- Pivot for the knuckle and the middle joint of a robot finger; eight in a hand, 8,000 a year.
- Measured from the middle of its length, to each side: a steel link plate from 0.85 to 2.05 mm, a fork's cheek from 2.2 to 4.0 mm, and a plastic cover from about 4.1 to 5.7 mm. The plates' steel bores and the cheeks' bores are 2.5 mm; the cheeks' are bronze at the knuckle and glass-filled plastic at the middle joint.
- An M1.6 × 3 screw with a 3.2 mm head closes each end, in a seat in the cover. It must not clamp the plastic.
- Motion: up to 83°, greased.
- Worst load: 10 N on the back of a straight fingertip gives about 325 N at the knuckle, from the two plates into the two cheeks.
- It is pushed in from one side through all the bores.

At 2.48 mm in a 2.5 mm bore the pin has 0.02 mm of play. It turns under load in bronze, steel and glass-filled plastic, so I take 420 stainless: turned, hardened and ground.

The length is 11.4 mm, the same as between the cover's two screw seats. The heads then tighten on the pin's steel ends, and the plastic is held without being squeezed.

Both ends are tapped M1.6, 4 mm deep, for the 3 mm screws. The tap drill goes to 4.8 mm and leaves 1.8 mm solid in the middle, so the hollow part has to carry bending. Each side passes 163 N over 1.65 mm from plate to cheek, 269 N mm. On the section with its 1.25 mm bore that is about 190 MPa, far below what the hardened steel bears.

A 0.2 mm chamfer at each end leads it through the bores.

The part in OpenSCAD (millimetres):

```openscad
// Short axle. A pivot pin, tapped M1.6 at both ends.

$fn = 96;

AXLE_D = 2.48;
AXLE_TAP = 4.0;
AXLE_DRILL = 4.8;
AXLE_LENGTH = 11.4;  // runs through its mouldings, so that the screws' heads seat on its steel ends
PIN_LEAD = 0.2;
TAP_D = 1.6;
TAP_DRILL = 1.25;

half = AXLE_LENGTH / 2;
eps = 0.01;

// A round pin centred on the origin, with a chamfer at both ends.
module pin(d, length, lead) {
    rotate_extrude()
        polygon([
            [0, -length / 2],
            [d / 2 - lead, -length / 2],
            [d / 2, -length / 2 + lead],
            [d / 2, length / 2 - lead],
            [d / 2 - lead, length / 2],
            [0, length / 2]
        ]);
}

// A round hole down from the pin's upper end.
module drill(d, depth) {
    translate([0, 0, half - depth])
        cylinder(d = d, h = depth + eps);
}

difference() {
    pin(AXLE_D, 2 * half, PIN_LEAD);
    for (side = [0, 1])
        mirror([0, 0, side]) {
            drill(TAP_D, AXLE_TAP);
            drill(TAP_DRILL, AXLE_DRILL);
        }
}
```
